One axle carries both wheels and a bevel gear in the drive of a 375 g toy robot, 200,000 a year, indoors. From the middle of the robot along the axle: the gear has a 2.3 mm bore and must sit from 2.9 to 7.2 mm on one side, where its position sets the mesh; plain bearings of 2.2 mm bore lie from 7.4 to 9.0 mm on both sides; each wheel has a blind 1.9 mm bore that begins at 9.2 and ends at 14.3 mm. A second bevel gear hangs 2.9 mm above the axis in the middle, and up to 36 mN·m passes from the gear to the wheels, at worst all to one of them.

Strength is no issue. At 2 mm diameter, 36 mN·m gives 23 MPa in shear, and the robot's whole weight on one wheel, 4.5 mm from the middle of its bearing, gives about 21 MPa in bending. What matters is that three parts go on from the ends and none slips.

The gear has to pass one wheel's seat. So the ends are 2.0 mm, and the gear's seat is 2.4 mm: its 2.3 mm bore slides freely over the end, then bites. A collar 3.8 mm across and 1.2 mm wide stops it at 2.9 mm from the middle, and still clears the gear above by 1 mm.

The axle is 28.6 mm long, so each wheel is home when the axle's end meets the floor of its bore. Short points at the ends guide the wheels on.

Steps and collar suit cold heading: the ends are extruded and the collar upset, with no bar turned away. The three seats are headed a little thinner, then knurled until their crests stand at 2.0 mm for the wheels and 2.4 mm for the gear, 0.1 mm over each bore.

The model, in CadQuery:

```python
"""Drive axle, along Z from its end on the gear's side; the middle of the robot lies at Z = 14.3."""

import cadquery as cq

SHAFT_D = 2
WHEEL_W = 6
WHEEL_X = 9.2
MITRE_TOE = 2.9
MITRE_BACK = 7.2
SEAT_D, SEAT_CONE, AXLE_COLLAR_D, AXLE_COLLAR_L = 2.4, 0.5, 3.8, 1.2  # the gear's seat is thicker than the wheel's knurl that the gear passes
BLIND_FLOOR = 0.9


def shaft_seat(start, shoulder):
    """A shaft's profile from its point, up a cone at start, and along its thicker seat."""
    return [*SHAFT_POINT, (SHAFT_D / 2, start), (SEAT_D / 2, start + SEAT_CONE), (SEAT_D / 2, shoulder)]


AXLE_HALF = WHEEL_X + WHEEL_W - BLIND_FLOOR
AXLE_L = 2 * AXLE_HALF
AXLE_STEP = AXLE_HALF - MITRE_TOE
SHAFT_POINT = [(0, 0), (SHAFT_D / 2 - 0.2, 0), (SHAFT_D / 2, 0.4)]
AXLE_PROFILE = [*shaft_seat(AXLE_HALF - MITRE_BACK, AXLE_STEP), (AXLE_COLLAR_D / 2, AXLE_STEP), (AXLE_COLLAR_D / 2, AXLE_STEP + AXLE_COLLAR_L),
                (SEAT_D / 2, AXLE_STEP + AXLE_COLLAR_L), (SHAFT_D / 2, AXLE_STEP + AXLE_COLLAR_L + SEAT_CONE), *((r, AXLE_L - z) for r, z in reversed(SHAFT_POINT))]

result = cq.Workplane("XZ").polyline(AXLE_PROFILE).close().revolve(360, (0, 0, 0), (0, 1, 0))
```
